- Joins a robot arm's turret to the rotary actuator that slews it.
- Datum: the slew axis and the actuator's output face.
- Actuator: a pilot of 29.9 mm, 4 mm high; six M10 threads on a 72 mm circle, the first on the arm's line. Two 10 mm dowels on the same circle, square to that line, stand 12 mm proud. Their spacing may be off by some tenths.
- Turret foot, on top: 12 mm thick, 204 mm long and 130 mm wide, with a central opening of 92 mm. Eight M8 screws come down through it on a 178 mm circle, at 9 and 28 degrees either side of the arm's line, at both ends.
- Peak slewing torque 675 N m; tipping moment 1,150 N m.
- Outdoors, in mud and water.
- 40 a year.

The actuator's screws sit on 72 mm and the turret's on 178 mm, so the plate spreads the load from one to the other. It is bolted down first, and its M10 heads then stand inside the turret foot's opening.

I cut it from 12 mm S355 with the foot's outline: a 204 mm disc trimmed to 130 mm. The thickness equals the dowels' height, so they bear over their full length. They carry 675 / 0.072 = 9.4 kN each, which is 78 MPa on 10 x 12 mm.

One dowel has a reamed hole. The other has a radial slot, 12 mm long, so an error in their spacing can't jam the plate on the dowels, yet both take torque. The dowels place the plate, so the centre hole has to clear the pilot. The dowel in the reamed hole may sit some tenths out, and a close hole of 30.2 mm, with (30.2 - 29.9) / 2 = 0.15 mm a side, could then jam on the pilot. I make it 31 mm, which leaves 0.55 mm a side.

The eight M8 threads go right through. In tipping, the four at one end share about 1,150 / 0.166 = 6.9 kN. Laser cutting gives the outline; the holes for pilot, dowels and threads are machined.

The part in CadQuery (millimetres):

```python
"""Slew plate."""

import math
import cadquery as cq

CLEAR = {3: 3.4, 4: 4.5, 5: 5.5, 6: 6.6, 8: 9, 10: 11}
SLEW_OUTPUT = 72
PLATE = 12
TURRET_D = 204
TURRET_Y = (50, 65)
TURRET_BOLTS = 178
DOWEL = (10, 20)
DOWEL_SLOT = 12  # length
ROLL_PILOT = 30


def polar(r, degrees):
    return (r * math.cos(math.radians(degrees)), r * math.sin(math.radians(degrees)))


TURRET_SCREWS = [polar(TURRET_BOLTS / 2, end + a) for end in (0, 180) for a in (-28, -9, 9, 28)]

turret_plate = (
    cq.Workplane("XY")
    .circle(TURRET_D / 2)
    .extrude(PLATE)
    .intersect(cq.Workplane("XY").box(2 * TURRET_D, 2 * TURRET_Y[1], PLATE, centered=(True, True, False)))
)

# A hole for one of an actuator's dowels and a radial slot for the other: both carry torque, whatever their distance.
result = (
    turret_plate
    .faces(">Z").workplane(origin=(0, 0, 0))
    .hole(ROLL_PILOT + 1)  # clear of the pilot: the dowels place the plate
    .polarArray(SLEW_OUTPUT / 2, 0, 360, 6)
    .hole(CLEAR[10])
    .pushPoints([(0, SLEW_OUTPUT / 2)])
    .hole(DOWEL[0])
    .pushPoints([(0, -SLEW_OUTPUT / 2)])
    .slot2D(DOWEL_SLOT, DOWEL[0], 90)
    .cutThruAll()
    .pushPoints(TURRET_SCREWS)
    .hole(8)
)
```
